Four wheels carry the gate's carriage down the inside of a vacuum valve and pass the closing force into its back wall, so 1,200 are needed a year. Taking the carriage's side face and the axle's axis as datum, the axle is 3.96 mm in diameter with a head 5.5 mm across and 1 mm thick, whose inner face lies 9.2 mm out; the track is 304L sheet 4.7 mm from the axis, a guard rail lies 5.0 mm from it on the other side, and a side bar stands 11.5 mm out, with a weld seam in the track at the same place. Each wheel bears up to 630 N at rest and rolls 115 mm a stroke, without lubricant, in ultra-high vacuum and through bakes at 200 °C.

Running dry on stainless rules out a stainless wheel, which would gall. Aluminium bronze runs dry against it and has no zinc or lead to evaporate in a bake.

The track's distance sets the diameter at 9.4 mm, which leaves 0.3 mm to the guard rail. The wheel is 11 mm wide, nearly all the room there is, to spread the load. A 1 mm chamfer on the outer rim keeps the tread clear of the weld seam and leaves 10 mm in contact, or 63 N/mm.

A well 6 mm across and 2 mm deep takes the axle's head below the wheel's end, so if the carriage drifts sideways only bronze touches the side bar. The 4 mm bore is then 9 mm long and sees 630/(4 × 9) = 17.5 MPa. Chamfer, well and bore are all turned from the same end.

CAD program (CadQuery, mm):

```python
"""Wheel. The axle's head lies in its well, so that only bronze meets the side bar.

z = 0 is the inner end, 0.1 mm out from the carriage's side face; z points outward along the axle's axis.
"""

import cadquery as cq

AXLE_D = 4
WHEEL_D = 9.4
WHEEL_W = 11
WHEEL_EDGE = 1
WHEEL_WELL = (6, 2)

result = (
    cq.Workplane("XY")
    .circle(WHEEL_D / 2)
    .extrude(WHEEL_W)
    .faces(">Z")
    .chamfer(WHEEL_EDGE)
    .faces(">Z")
    .workplane(origin=(0, 0, WHEEL_W))
    .cboreHole(AXLE_D, WHEEL_WELL[0], WHEEL_WELL[1])
)
```
